Around each processor socket on a server board, a frame has to hold two wire levers that press the processor down, and four studs for its heat sink; 100,000 are needed a year. From the socket's centre and the board's top, in mm: the socket body is 50 x 55.2, M4 screws with 8 mm heads go through at (±35, ±23), and 6.2 mm knurled studs press in at (±40, ±40). The 2.2 mm levers turn about x = ±40.2 at height 2.7, straight from 15.5 to 30 either side of centre, and each pulls up with 360 N; their arms cross at the same height, from +x at y = -32.3 and from -x at y = 32.3, must park there against a 16 N upward push, stop when 115° open, and memory slots begin at y = ±48.

One stamping can do all of this: S355 steel 1.5 mm thick, from a progressive die, then nickel plated. Its 52 x 56.4 mm window clears the socket body, and round ears carry the studs in 6.12 mm holes, a press fit. The ears end at y = ±45, 3 mm short of the memory slots.

The lever bearings are four hems, each 13.2 mm long and 1.2 mm in inside radius, which leaves the wire 0.1 mm. They open inward, so the levers drop in sideways, and the screw heads then close the mouths. Each hem takes 180 N about 1.95 mm from its wall: 180 × 1.95 / 5 = 70 MPa if the load spreads along it. It won't spread evenly: each lever is pulled at its crank, between its two hems, so the wire bends and bears mostly on their inner ends. If only 4 mm of a hem carries the load, the stress is 180 × 1.95 / 1.5 = 234 MPa, still under the steel's yield point of 355 MPa. The first frames must be loaded with 360 N on each lever, to show that the hems don't open.

Two lanced hooks, 3 mm wide, stand 3.8 mm above the board, exactly over the parked wires. Two upturned lugs outside the shafts stop the open levers.

The part in CadQuery (millimetres):

```python
"""Socket frame."""

import math

import cadquery as cq

CORNERS = [(1, 1), (-1, 1), (-1, -1), (1, -1)]
STUDS, FRAME_SCREWS = [(40 * i, 40 * j) for i, j in CORNERS], [(35 * i, 23 * j) for i, j in CORNERS]
FRAME_T = 1.5
SHAFT_X = 40.2
SHAFT_Z = 2.7
LUG = (44.05, 6.65)
HOOK_AT, HOOK = (31.5, 31), (3, 7.5, 3.8)       # the lance's width, length and step
STUD_D = 6.2

t, gap, stud = FRAME_T, SHAFT_Z - FRAME_T, STUDS[0]

ears = (
    cq.Workplane("XY")
    .polyline([(21, 35.3), (SHAFT_X, 35.3), stud, (37.7, 44.44)])
    .close()
    .extrude(t)
    .mirror("XZ", union=True)
    .mirror("YZ", union=True)
)
window = cq.Workplane("XY").rect(52, 56.4).extrude(t).edges("|Z").fillet(2)
part = (
    cq.Workplane("XY")
    .rect(2 * SHAFT_X, 70.6)
    .extrude(t)
    .union(cq.Workplane("XY").pushPoints(STUDS).circle(5).extrude(t))
    .union(ears)
    .cut(window)
    .cut(cq.Workplane("XY").pushPoints(STUDS).circle(STUD_D / 2 - 0.04).extrude(t))
    .cut(cq.Workplane("XY").pushPoints(FRAME_SCREWS).circle(2.2).extrude(t))
)

# bearings of the levers, closed by the screw heads
bearings = (
    cq.Workplane("XZ", origin=(0, -15.6, 0))
    .moveTo(SHAFT_X, SHAFT_Z - gap - t)
    .threePointArc((SHAFT_X + gap + t, SHAFT_Z), (SHAFT_X, SHAFT_Z + gap + t))
    .hLine(-0.5)
    .vLine(-t)
    .hLine(0.5)
    .threePointArc((SHAFT_X + gap, SHAFT_Z), (SHAFT_X, SHAFT_Z - gap))
    .close()
    .extrude(28.8 - 15.6)
    .mirror("XZ", union=True)
    .mirror("YZ", union=True)
)
part = part.union(bearings)

# lugs that stop the open levers
inner, outer = LUG[0] - t / 2, LUG[0] + t / 2
lug = (
    cq.Workplane("XZ", origin=(0, -30.6, 0))
    .moveTo(SHAFT_X, 0)
    .lineTo(inner - gap, 0)
    .tangentArcPoint((outer, t + gap), relative=False)
    .lineTo(outer, LUG[1])
    .lineTo(inner, LUG[1])
    .lineTo(inner, t + gap)
    .tangentArcPoint((inner - gap, t), relative=False)
    .lineTo(SHAFT_X, t)
    .close()
    .extrude(34.2 - 30.6)
)
part = part.union(lug).union(lug.rotate((0, 0, 0), (0, 0, 1), 180))

# lanced hooks that park the levers
(x, y), (w, length, step) = HOOK_AT, HOOK
root, tip = y - length / 2, y + length / 2 - 0.4 * step
mitre = t / 2 * math.tan(math.radians(22.5))
near = cq.selectors.NearestToPointSelector
hook = (
    cq.Workplane("YZ", origin=(x - w / 2, 0, 0))
    .polyline([
        (root - 1, 0),
        (root + mitre, 0),
        (root + step + mitre, step),
        (tip, step),
        (tip, step + t),
        (root + step - mitre, step + t),
        (root - mitre, t),
        (root - 1, t),
    ])
    .close()
    .extrude(w)
    .edges(near((x, root - mitre, t)) + near((x, root + step + mitre, step)))
    .fillet(0.3)
    .edges(near((x, root + mitre, 0)) + near((x, root + step - mitre, step + t)))
    .fillet(0.3 + t)
)
part = (
    part.cut(cq.Workplane("XY").pushPoints([(x, y), (-x, -y)]).rect(w, length).extrude(t))
    .union(hook)
    .union(hook.rotate((0, 0, 0), (0, 0, 1), 180))
)

result = part
```
